A motor lies at right angles to the gear shafts of a classroom robot, and this gear turns the drive round the corner. It runs on a fixed 2 mm steel pin; z is along the pin, and the motor's axis crosses it at z 0.
- Motor pinion: acetal, 10 teeth, module 0.5, shifted out by 0.3, lying 7.0 to 10.6 mm from the pin's centre. Reduction 3.2.
- Next gear: an acetal wheel, 36 teeth, shifted in by 0.3, z −1.7 to −0.2, centre 11.5 mm from the pin, opposite the motor. Reduction 3.6.
- That wheel's hub, 3.7 mm across, extends down past this gear.
- A boss 4.4 mm across supports it at z −5.2; the housing's floor is at −7.6. Another gear starts at z 1.3 above.
- The motor stalls at 1.25 mN m and runs at 6,750 rpm.
- 40,000 a year.

A face gear with 32 teeth gives the 3.2 reduction. Unlike a bevel pair, it lets the motor keep a plain spur pinion whose position along its shaft is not critical.

The teeth point up at the motor pinion from a disc 18.1 mm across. That size leaves 0.6 mm to the next gear's hub. Each tooth follows the rack that rolls on the pinion at that radius, from 7.8 to 8.9 mm, so its flanks change along its length.

The second reduction needs a 10-tooth pinion. It rises from the middle of the disc to z 1.2.

Loads are small: 1.25 mN m at 2.5 mm is 0.5 N on the face teeth. PA6 is chosen to run against acetal at both meshes.

A short hub, 3.7 mm across, rests on the boss. Three gate pads stand beside it, 4.5 mm off the axis. They lie outside the boss, over the deeper floor, so a gate mark cannot rub.

The model, in CadQuery:

```python
"""Crown gear."""

import math
import cadquery as cq

PIN_D = 2  # the fixed steel pin, an ISO 2338 dowel
PIN_RUN = PIN_D + 0.15
LEAD_IN = 0.3
PIN_BOSS_TOP = -5.2
MODULE, PRESSURE, BACKLASH, SHIFT = 0.5, math.radians(20), 0.08, 0.3
PINION_N = 10
CROWN_N = 32
CROWN_STAGE = CROWN_N / PINION_N
GEAR_HUB_D, GEAR_FOOT = 3.7, PIN_BOSS_TOP + 0.05
CROWN_RADII = (7.8, 8.3, 8.9)
CROWN_LOW, CROWN_ROOT, CROWN_TIP, CROWN_TOP = -4.6, -3.3, -2.2, 1.2
GATES = 3
GATE_RING_R = 4.5
GATE_PAD_D = 1.4


def polar(radius, angle):
    return radius * math.cos(angle), radius * math.sin(angle)


def half_tooth(teeth, shift, radius):
    """Half the angle that an involute tooth takes at a radius."""
    involute = lambda a: math.tan(a) - a
    pitch_r = MODULE * teeth / 2
    thick = MODULE * (math.pi / 2 + 2 * shift * math.tan(PRESSURE)) - BACKLASH / 2
    return thick / 2 / pitch_r + involute(PRESSURE) - involute(math.acos(min(1, pitch_r * math.cos(PRESSURE) / radius)))


def spur_outline(plane, teeth):
    """Involute teeth, one of them on +x; pinions are shifted out and wheels in."""
    shift = SHIFT if teeth == PINION_N else -SHIFT
    pitch_r = MODULE * teeth / 2
    root, base, tip = pitch_r + MODULE * (shift - 1.25), pitch_r * math.cos(PRESSURE), pitch_r + MODULE * (shift + 1)
    outline = plane.moveTo(*polar(root, -half_tooth(teeth, shift, root)))
    for k in range(teeth):
        mid = 2 * math.pi * k / teeth
        rising, falling = ([polar(r, mid + s * half_tooth(teeth, shift, r)) for r in (root, base, (base + tip) / 2, tip)] for s in (-1, 1))
        outline = (
            outline.lineTo(*rising[1])
            .threePointArc(rising[2], rising[3])
            .lineTo(*falling[3])
            .threePointArc(falling[2], falling[1])
            .lineTo(*falling[0])
            .threePointArc(polar(root - 0.03, mid + math.pi / teeth), polar(root, mid + 2 * math.pi / teeth - half_tooth(teeth, shift, root)))
        )
    return outline.close()


def crown_section(radius):
    """A face gear's tooth at one radius is the rack that rolls on the pinion there."""
    rolling = radius / CROWN_STAGE
    slope = math.tan(math.acos(MODULE * PINION_N / 2 * math.cos(PRESSURE) / rolling))
    half = (math.pi / PINION_N - half_tooth(PINION_N, SHIFT, rolling)) * rolling - BACKLASH / 2
    foot, top = (half - (z + rolling) * slope for z in (CROWN_ROOT, CROWN_TIP))
    corners = [(-foot, CROWN_ROOT), (foot, CROWN_ROOT), (top, CROWN_TIP), (-top, CROWN_TIP)]
    return cq.Wire.makePolygon([cq.Vector(radius, y, z) for y, z in corners], close=True)


crown = (
    cq.Workplane("XY", origin=(0, 0, CROWN_LOW))
    .circle(CROWN_RADII[-1] + 0.15)
    .extrude(CROWN_ROOT - CROWN_LOW)
    .moveTo(0, 0)
    .circle(GEAR_HUB_D / 2)
    .extrude(GEAR_FOOT - CROWN_LOW)
    .polarArray(GATE_RING_R, 0, 360, GATES)
    .circle(GATE_PAD_D / 2)
    .extrude(GEAR_FOOT - CROWN_LOW)
)

tooth = cq.Solid.makeLoft([crown_section(r) for r in CROWN_RADII], True)
teeth = cq.Workplane("XY").polarArray(0, 0, 360, CROWN_N).eachpoint(lambda loc: tooth.moved(loc))
pinion = spur_outline(cq.Workplane("XY", origin=(0, 0, CROWN_ROOT)), PINION_N).extrude(CROWN_TOP - CROWN_ROOT)

result = (
    crown.union(teeth)
    .union(pinion)
    .faces(">Z")
    .workplane(origin=(0, 0, CROWN_TOP))
    .hole(PIN_RUN)
    .faces(">Z")
    .edges(cq.selectors.NearestToPointSelector((0, 0, CROWN_TOP)))
    .chamfer(LEAD_IN)
)
```
